- Housing for an ultrasonic sensor that looks up the wall ahead of a climbing robot.
- Datum: the axis of the stem that carries it.
- Stem: M12 x 1.5 thread, 15 mm long, of which the 3 mm next to its 14 mm shoulder are relieved. A 4 mm cable comes out of its end.
- Sensor: 45.9 mm diameter, 24 mm long, bonded in. Its active face, 32 mm across, stands another 4 mm forward and must stay free.
- The cable needs about 25 mm behind the sensor to lie in a bend.
- A plate runs parallel to the axis, 26 mm away.
- Knocks from hoses and hands; rain and overspray.
- 40 a year.

Sensor and plate leave little choice of diameter. The sensor needs a 46 mm bore and the plate allows a radius below 26 mm. At 50 mm outside, the wall is 2 mm and 1 mm of air remains at the plate.

Turning from 6061-T6 bar suits a plain round cup. The length adds up from the rear: a 15 mm floor for the stem's thread, of which 12 mm engage, 29 mm for the cable's bend, and 24 mm for the sensor, 68 in all.

Behind the sensor the bore narrows to 44 mm. That step of 1 mm stops the sensor flush with the mouth, so only its active face stands out. A small chamfer at the mouth leads it in. The outside is polished.

The part in FreeCAD (millimetres):

```python
"""Sonar can."""

import FreeCAD as App
import Part
from FreeCAD import Vector

LEAD_IN = 0.5
STEM_THREAD = (12, 15)
CAN_D = 50
CAN_L = 68
CAN_WALL = 2
CAN_FLOOR = 15
SONAR_L = 24


def turned(*corners):
    """Revolves a half section about z. A corner is (radius, z), or (radius, z, chamfer)."""
    points = [Vector(c[0], 0, c[1]) for c in corners]
    section = []
    for i, (r, z, *size) in enumerate(corners):
        p = points[i]
        if size:
            for q in (points[i - 1], points[(i + 1) % len(points)]):
                section.append(p + (q - p).normalize() * size[0])
        else:
            section.append(p)
    face = Part.Face(Part.makePolygon(section + section[:1]))
    return face.revolve(Vector(0, 0, 0), Vector(0, 0, 1), 360)


r, seat = CAN_D / 2, CAN_L - SONAR_L
can = turned((STEM_THREAD[0] / 2, 0), (r, 0, 1.5), (r, CAN_L, LEAD_IN), (r - CAN_WALL, CAN_L, LEAD_IN), (r - CAN_WALL, seat),
             (r - CAN_WALL - 1, seat), (r - CAN_WALL - 1, CAN_FLOOR), (STEM_THREAD[0] / 2, CAN_FLOOR))

result = can
Part.show(result)
```
